Twenty of these a year hold the swivelling front wheels of a slope machine, each with up to 2.6 kN on it. The wheel is 305 mm in diameter and 152 mm wide, on a 20 mm bolt with spacers 190 mm long overall, and its axle lies 85 mm behind the swivel axis. The swivel pin is 35 mm thick with a 60 mm collar whose underside is 332 mm above the ground, and a 10 mm locking pin drops 7 mm below that level, 56 mm ahead of the swivel axis, to hold the wheel straight; mud and treatment liquid are everywhere.

One plate bent round the wheel gives crown and both legs without a welded corner. It is 10 mm 304, laser-cut with all its holes, bent, and passivated after the pin is welded in.

Each leg brings 1.3 kN to the crown, 70 mm outside the collar. Over a crown 102 mm long that is 1.3 kN x 70 / 1,700 mm³ = 54 N/mm², about a quarter of the yield. The axle's 85 mm of trail also twists each side of the crown, by 1.3 kN x 85 / 3,200 mm³ = 35 N/mm². Together they stay under half of the yield; side load on a slope comes on top and is to be tested.

The legs stand 190 mm apart inside, to fit the spacers, which leaves 19 mm beside the tyre for mud. They sweep back to the axle and taper to 48 mm around its 20.5 mm hole. Each shoulder is made in two bends of 12 mm inner radius.

A tongue at the front carries a 10.5 mm hole for the locking pin. The 35.4 mm hole lets the swivel pin through, so it can be welded below as well as at its collar.

The part in FreeCAD (millimetres):

```python
"""Fork. Its origin lies on the swivel axis in the crown's top face, 332 above the ground; x points forward, z up."""

from math import acos, sin, tan
import FreeCAD as App
import Part
from FreeCAD import Vector

X, Y, UP = Vector(1, 0, 0), Vector(0, 1, 0), Vector(0, 0, 1)
WELD_GAP = 0.2
KINGPIN_D = 35
LOCK_X = 56
PLUNGER_PIN = 10
TYRE_R = 152
TRAIL = 85
FORK_IN = 190
FORK_T = 10
FORK_TOP = 332
WHEEL_AXLE = 20


def outline(points, across, along):
    """Face with lines and arcs through corners (x, y) or (x, y, radius), x measured across and y along."""
    corners, stops = [across * p[0] + along * p[1] for p in points], []
    for k, (corner, point) in enumerate(zip(corners, points)):
        if len(point) < 3 or not point[2]:
            stops.append((corner, None, corner))
            continue
        back = (corners[k - 1] - corner).normalize()
        on = (corners[(k + 1) % len(corners)] - corner).normalize()
        half = acos(back.dot(on)) / 2
        reach = point[2] / tan(half)
        middle = corner + (back + on).normalize() * (point[2] * (1 / sin(half) - 1))
        stops.append((corner + back * reach, middle, corner + on * reach))
    edges = []
    for k, (start, middle, end) in enumerate(stops):
        if middle is not None:
            edges.append(Part.Arc(start, middle, end).toShape())
        goal = stops[(k + 1) % len(stops)][0]
        if (goal - end).Length > 1e-6:
            edges.append(Part.makeLine(end, goal))
    return Part.Face(Part.Wire(edges))


def strip(path, t, across, along):
    """Section of a bent sheet that lies t thick on the left of its path (t < 0: on the right)."""
    ways = [Vector(b[0] - a[0], b[1] - a[1], 0).normalize() for a, b in zip(path, path[1:])]
    other = []
    for k, point in enumerate(path):
        before, after = ways[max(k - 1, 0)], ways[min(k, len(ways) - 1)]
        shift = UP.cross(before + after) * (t / (1 + before.dot(after)))
        radius = point[2] - t * (1 if before.cross(after).z > 0 else -1) if len(point) > 2 else 0
        other.append((point[0] + shift.x, point[1] + shift.y, radius))
    return outline([*path, *reversed(other)], across, along)


def rod(d, a, b):
    way = b - a
    return Part.makeCylinder(d / 2, way.Length, a, way)


def make_fork():
    half, drop = FORK_IN / 2, TYRE_R - FORK_TOP
    rear, front, tongue, knee, shoulder, radius = -58, 44, LOCK_X + 14, -FORK_T - 27, 16, 12
    side = [(half - shoulder, -FORK_T, radius), (half, -FORK_T - shoulder, radius), (half, drop - 40)]  # each shoulder in two bends

    sheet = strip([*[(-p[0], *p[1:]) for p in reversed(side)], *side], FORK_T, Y, UP)
    fork = sheet.translated(X * -130).extrude(X * 260)

    profile = outline([(rear, 1), (rear, knee), (-TRAIL - 32, drop - 20, 20), (-TRAIL + 16, drop - 20, 20), (front, knee), (front, 1)], X, UP)
    fork = fork.common(profile.translated(Y * -FORK_IN).extrude(Y * (2 * FORK_IN)))

    plate = outline([(front, -36), (tongue, -14, 10), (tongue, 14, 10), (front, 36)], X, Y)
    fork = fork.fuse(plate.extrude(UP * -FORK_T)).removeSplitter()

    low, high = -FORK_T - 1, 1
    fork = fork.cut(rod(KINGPIN_D + 2 * WELD_GAP, Vector(0, 0, low), Vector(0, 0, high)))
    fork = fork.cut(rod(PLUNGER_PIN + 0.5, Vector(LOCK_X, 0, low), Vector(LOCK_X, 0, high)))
    fork = fork.cut(rod(WHEEL_AXLE + 0.5, Vector(-TRAIL, -FORK_IN, drop), Vector(-TRAIL, FORK_IN, drop)))
    return fork.removeSplitter()


result = make_fork()
Part.show(result)
```
